A small socket board sits in a raised pod on a cart's worktop and must come out downward for repair. Design the piece that closes the opening under it and carries the board. The opening, in a 4 mm plate above, is 146 x 54 mm. From its centre, M4 threads in the plate lie at x −56 and 59, y ±34. The board, 92 x 44 mm, stands on three 40 mm standoffs with M3 threads, at (−64, 15), (18, 15) and (−13, −16). Two leads leave through a push-in bush for an 18 mm hole at (50, 13). Users push plugs in along y with up to 40 N, 44 mm above the piece. We build 400 carts a year, one each.

The plug force sets the stiffness: 40 N at 44 mm is 1.8 N m. The standoff rows are 31 mm apart, so they pull and push on the plate with about 57 N. A flat plate of 2 mm DC01 steel takes that without folds, so the piece is only laser-cut and zinc plated.

It measures 158 x 82 mm with 4 mm corners. That overlaps the opening by 6 mm at the ends and 14 mm along the sides, where the screws need the room: each M4 hole lies 7 mm from both the opening and the plate's edge. The screws come from below, so plate and board drop out together. Holes are 4.5 mm for the M4 screws, 3.4 mm for the standoffs' M3 and 18 mm for the bush.

The part in CadQuery (millimetres):

```python
"""Hatch. It carries the socket board, which comes down with it once the cart's drawer, below it, is out.

Drawn in its place on the cart, with z up from the floor: the opening's centre lies at x 111, y 9, and the hatch's upper face at z 1016.
"""

import cadquery as cq

CLEAR = {2.5: 2.9, 3: 3.4, 4: 4.5, 5: 5.5, 6: 6.6, 8: 9}
CHASSIS_TOP = 1020
TOP_T = 4
CABLE_HOLE = 18
HATCH = (32, 190, -32, 50)
HATCH_T = 2
STANDOFF_L = 40
PANEL_BOARD_AT = (88, 8, CHASSIS_TOP - TOP_T + STANDOFF_L)
PANEL_BOARD_HOLES = [(-41, 16), (41, 16), (10, -15)]
HATCH_PORT = (161, 22)

STANDOFFS = [(PANEL_BOARD_AT[0] + x, PANEL_BOARD_AT[1] + y) for x, y in PANEL_BOARD_HOLES]
HATCH_SCREWS = [(x, y) for x in (55, 170) for y in (-25, 43)]

x0, x1, y0, y1 = HATCH

hatch = (
    cq.Workplane("XY", origin=(0, 0, CHASSIS_TOP - TOP_T - HATCH_T))
    .center((x0 + x1) / 2, (y0 + y1) / 2)
    .rect(x1 - x0, y1 - y0)
    .extrude(HATCH_T)
    .edges("|Z")
    .fillet(4)
    .faces(">Z")
    .workplane(origin=(0, 0, CHASSIS_TOP - TOP_T))
    .pushPoints(HATCH_SCREWS)
    .hole(CLEAR[4])
    .faces(">Z")
    .workplane(origin=(0, 0, CHASSIS_TOP - TOP_T))
    .pushPoints(STANDOFFS)
    .hole(CLEAR[3])
    .faces(">Z")
    .workplane(origin=(0, 0, CHASSIS_TOP - TOP_T))
    .pushPoints([HATCH_PORT])
    .hole(CABLE_HOLE)
)

result = hatch
```
